- Two shafts meet end to end inside a robot's forearm; this piece joins them and must come off again for service.
- Datum: the front end of the rear shaft, at 0.
- Rear shaft: a tube 20 mm across, plain for more than 200 mm behind the datum.
- Front shaft: 18 mm across, from 2 to 20 mm ahead of the datum. A nut on it ends 22.5 mm ahead.
- A third shaft, 10 mm across, turns inside both.
- Room: a bore of 82 mm.
- Torque 3.2 N m at peak, both ways without play, at up to 5,733 rpm.
- The two shafts must run true to each other.
- Clean and dry. Yearly need: 1,500.

No play in either direction rules out a loose key, so the muff clamps both shafts by friction. It is turned from 7075-T6 bar, strong enough for small threads and light at 5,733 rpm. Both bores, 18 and 20 mm, are cut in one chucking, which keeps the shafts in line.

It is 36 mm across and 40 mm long, and stops 3.5 mm short of the nut. Each end is slit right across, 1.5 mm wide, and two M3 screws draw its jaws together. The 9 mm left whole between the slits lets each end clamp by itself.

Two M3 screws of class 10.9 pull with about 6.6 kN. At a friction of 0.12 the smaller end holds 0.12 × 6,600 × 0.018 = 14 N m, less what it takes to bend the jaws. The screw seats are open to the side, as the hub is thin there.

The model, in build123d:

```python
"""Shaft muff. z runs back along the shafts; the brief's datum, the front end of the rear shaft, lies at z = 194.
QUILL is the front shaft and MIDDLE_SHAFT the rear one."""

import math
from types import SimpleNamespace as Sizes
from typing import NamedTuple
from build123d import *

STOCK = 3
PRESS = 0.02
SLIP = 0.02
PITCH = {3: 0.5, 4: 0.7, 5: 0.8, 6: 1, 8: 1.25, 10: 1.5, 12: 1.75, 20: 2.5}
TAP_DRILL = {3: 2.5, 4: 3.3, 5: 4.2, 6: 5, 8: 6.8, 10: 8.5, 12: 10.2}
CLEAR = {3: 3.4, 4: 4.5, 5: 5.5, 6: 6.6, 8: 9, 10: 11, 12: 13.5, 20: 22}
CAP_HEAD = {3: (5.5, 2.5), 4: (7, 3), 5: (8.5, 4), 6: (10, 5), 8: (13, 6), 10: (16, 8), 12: (18, 10)}  # ISO 4762: head, key
FOREARM_OUTLINE = [(161, 64), (176, 64), (204, 59), (238, 50.5), (278, 49.5), (352, 55.5), (432, 64)]
NECK_BEARING = (20, 37, 9)
STEADY_BEARING = (10, 15, 4)
NECK_SEAL = (25, 40, 7)
SHIM = 0.5
MIDDLE_SHAFT = Sizes(d=20, bore=14, x0=194, x1=924, seat=(STEADY_BEARING[1] + SLIP, 170))  # ground all over; a seat with a shoulder is reamed in from each end
QUILL = Sizes(track=(49, 56.5), land=22.5, seat=60, relief=(18.4, 2), thread=174, pitch=1, tail=18)  # the front shaft; its tail goes into the muff
WAVE_SPRING = Sizes(inner=29.5, outer=36.6, t=0.45, waves=3, room=2, free=3.8)  # it preloads the neck bearings with 100 N
NECK_SLEEVE = Sizes(d=50, nose=None, pilot=58, seat=24, flange=(80, 6), pcd=69, length=104, through=30,  # front, rear: the bores in each end, across and deep
                    front=[NECK_SEAL[1:], (NECK_BEARING[1] - PRESS, NECK_SEAL[2] + 1 + NECK_BEARING[2])], rear=(NECK_BEARING[1] + SLIP, NECK_BEARING[2] + WAVE_SPRING.room))
CLAMP = Sizes(m=3, screw=12, slit=1.5, seat=5, beside=3)  # two screws draw a slit hub shut
MUFF = [Sizes(bore=QUILL.tail, hub=36, slit=(175, 190), screws=181), Sizes(bore=MIDDLE_SHAFT.d, hub=36, slit=(215, 199), screws=209)]  # joins the middle shaft to the quill
UP = (0, 0, 1)
FAR = (0, 1, 0)


def sin(degrees):
    return math.sin(math.radians(degrees))


def cos(degrees):
    return math.cos(math.radians(degrees))


def tan(degrees):
    return math.tan(math.radians(degrees))


def polar(r, degrees, about=(0, 0)):
    return about[0] + r * cos(degrees), about[1] + r * sin(degrees)


def circle_of(d, n, start=None):
    """n spots on a pitch circle; the first stands half a step off x unless start says otherwise."""
    return [polar(d / 2, (180 / n if start is None else start) + 360 * k / n) for k in range(n)]


def face_at(x, y, z, way):
    """The plane of a face that looks along way."""
    return Plane((x, y, z), x_dir=(0, 1, 0) if way[0] else (1, 0, 0), z_dir=way)


def outline(points, plane=Plane.XY):
    """A sketch through points (u, v) or (u, v, corner radius)."""
    flat = [p[:2] for p in points]
    if sum(a[0] * b[1] - a[1] * b[0] for a, b in zip(flat, flat[1:] + flat[:1])) < 0:
        flat.reverse()
    with BuildSketch(plane) as sketch:
        Polygon(*flat, align=None)
        for u, v, radius in (p for p in points if len(p) > 2):
            fillet(sketch.vertices().sort_by_distance((u, v, 0))[0], radius)
    return sketch.sketch


def turned(points, plane=Plane.XY, mode=Mode.ADD):
    """Revolves a profile of (radius, height) or (radius, height, corner radius) about the plane's normal."""
    revolve(outline(points, Plane(plane.origin, plane.x_dir, -plane.y_dir)), Axis(plane.origin, plane.z_dir), mode=mode)


def sleeve(inner, outer, z0, z1, plane=Plane.XY, mode=Mode.ADD):
    turned([(inner / 2, z0), (outer / 2, z0), (outer / 2, z1), (inner / 2, z1)], plane, mode)


def bore(face, d, depth, lead=0, above=STOCK + 3):
    """A flat-bottomed bore in a face, with its lead-in."""
    mouth = [(d / 2, -lead), (d / 2 + lead, 0)] if lead else []
    turned([(0, -depth), (d / 2, -depth), *mouth, (d / 2 + lead, above), (0, above)], face, Mode.SUBTRACT)


class Holes(NamedTuple):
    """Like holes in one face. tap: thread and its length; sunk: counterbore across and deep; fine: the pitch, if it is not the coarse one."""
    face: Plane
    spots: list
    d: float
    depth: float
    blind: bool = False
    tap: tuple = None
    sunk: tuple = None
    reamed: bool = False
    fine: float = None

    @property
    def pitch(self):
        return self.fine or PITCH[self.tap[0]]

    def cut(self):
        r = self.d / 2
        wall = [(0, -self.depth - self.blind * r / tan(59)), (r, -self.depth)]
        if self.tap:
            wall = wall + [(r, -self.tap[1])] if self.blind else wall[:1]
            wall.append((r := self.tap[0] / 2, -self.tap[1]))
        if self.sunk:
            wall += [(r, -self.sunk[1]), (r := self.sunk[0] / 2, -self.sunk[1])]
        above = STOCK + 3 if self.sunk else 0.5
        drill = Solid.revolve(outline([*wall, (r, above), (0, above)], Plane.XZ).face(), 360, Axis.Z)
        with Locations(*self.places()):
            add(drill, mode=Mode.SUBTRACT)

    def places(self, lift=0):
        return [self.face.location * Pos(u, v, lift) for u, v in self.spots]

    def seats(self):
        """Where the heads of their screws bear."""
        return self.places(-self.sunk[1] if self.sunk else 0)

    def threads(self):
        m, length = self.tap
        return [{"male": False, "d": m, "pitch": self.pitch, "from": a.position, "to": b.position} for a, b in zip(self.places(), self.places(-length))]


def tapped(face, spots, m, engaged):
    """Blind threads for screws that go in by engaged."""
    return Holes(face, spots, TAP_DRILL[m], engaged + 4 * PITCH[m], True, (m, engaged + 2 * PITCH[m]))


def clearance(face, spots, m, wall, sunk=None, spot=1):
    """Clearance holes; sunk: the depth of a counterbore or spot face, which is spot wider than the head."""
    return Holes(face, spots, CLEAR[m], wall, sunk=None if sunk is None else (CAP_HEAD[m][0] + spot, sunk))


NECK_JOINT, NECK_RECESS = FOREARM_OUTLINE[0][0], 5 + SHIM
QUILL.rear = NECK_JOINT - NECK_RECESS + SHIM + NECK_SLEEVE.flange[1] - NECK_BEARING[2]
QUILL.nut = QUILL.rear + NECK_BEARING[2]
QUILL.groove = (QUILL.nut - 0.5 - QUILL.relief[1], QUILL.nut - 0.5)


def clamp_holes(size):
    """For the two screws across the slit of a hub, which go in along y: their counterbored holes and their threads."""
    r, spots = size.hub / 2, circle_of(size.bore + 2 * CLAMP.beside, 2, 0)
    return (clearance(face_at(0, r, size.screws, FAR), spots, CLAMP.m, r, sunk=r - CLAMP.seat, spot=0.5),
            tapped(face_at(0, -CLAMP.slit / 2, size.screws, FAR), spots, CLAMP.m, CLAMP.screw - CLAMP.seat - CLAMP.slit / 2))


def slit_hub(size):
    with Locations((0, 0, sum(size.slit) / 2)):
        Box(size.hub + 1, CLAMP.slit, abs(size.slit[1] - size.slit[0]), mode=Mode.SUBTRACT)
    for holes in clamp_holes(size):
        holes.cut()


def head_seats(size):
    """The face, width and places of the seats of a hub's screws; on a thin hub they are open to the side."""
    holes = clamp_holes(size)[0]
    return holes.face.offset(-holes.sunk[1]), holes.sunk[0], holes.spots


def open_seats(size):
    face, wide, spots = head_seats(size)
    with BuildSketch(face) as seats, Locations(*((u + math.copysign(wide / 2, u), v) for u, v in spots)):
        Rectangle(wide, wide)
    extrude(seats.sketch, size.hub / 2, mode=Mode.SUBTRACT)


front, rear = MUFF
with BuildPart() as muff:
    sleeve(front.bore, front.hub, front.slit[0], rear.slit[0])
    bore(face_at(0, 0, rear.slit[0], UP), rear.bore, rear.slit[0] - MIDDLE_SHAFT.x0, 0.5)
    for clamp in MUFF:
        slit_hub(clamp)
        open_seats(clamp)

result = muff.part
```
